- Holds the foot of an insulator that carries a transformer's neutral busbar, clear of the frame.
- It stands on the flat outer face of a clamp's mild steel leg. Datum: that face, and the insulator's axis, square to it.
- The insulator's foot is 36 mm across and stands 38 mm off the leg. An M8 x 16 bolt with a conical washer enters it from the frame's side and must be reached with a spanner after painting.
- Below, two bolts with 23 mm washers sit 33 mm under the axis and 23 mm to each side. Above, the leg is flat for 23 mm.
- In a short circuit the bars may push or pull by up to 1 kN along the axis.
- 450 needed a year.

The bolt has to go in from behind, so the seat is an open stirrup rather than a solid block: a strip of 5 mm S235, laser-cut and folded to a U with 5 mm inside radii. The U is 70 mm wide outside and 38 high. Inside, 60 x 33 mm are left for the bolt's head and a spanner from the open sides.

The strip is 28 mm wide. Its edges lie 14 mm from the axis, which keeps 7.5 mm from the washers below and 9 from the leg's bend above.

At the 9 mm bolt hole 19 mm of width remain. If the legs gave no stiffness at all, 1 kN over a 65 mm span would bend it to 1000 x 65/4/(19 x 5²/6) = 205 MPa, still under yield. The welded legs bring it lower.

The model, in CadQuery:

```python
"""Neutral seat. A stirrup whose legs stand on z = 0; a standoff is bolted to its back."""

import cadquery as cq

PLATE, BEND_R = 5, 5
FRAME_Y = 160
SEAT_W = 70
NEUTRAL_Y = 268
STANDOFF_L = 70
NEUTRAL_SEAT = (NEUTRAL_Y - STANDOFF_L - FRAME_Y, 28)
CLEAR = {6: 6.6, 8: 9, 10: 11, 12: 13.5, 16: 17.5}


def arch(width, depth, height, radius):
    """A block standing on z = 0, with its two top edges along y rounded."""
    return (
        cq.Workplane("XY")
        .box(width, depth, height, centered=(True, True, False))
        .edges("|Y and >Z")
        .fillet(radius)
    )


outside = arch(SEAT_W, NEUTRAL_SEAT[1], NEUTRAL_SEAT[0], BEND_R + PLATE)
inside = arch(SEAT_W - 2 * PLATE, NEUTRAL_SEAT[1], NEUTRAL_SEAT[0] - PLATE, BEND_R)

result = outside.cut(inside).faces(">Z").workplane(origin=(0, 0, 0)).hole(CLEAR[8])
```
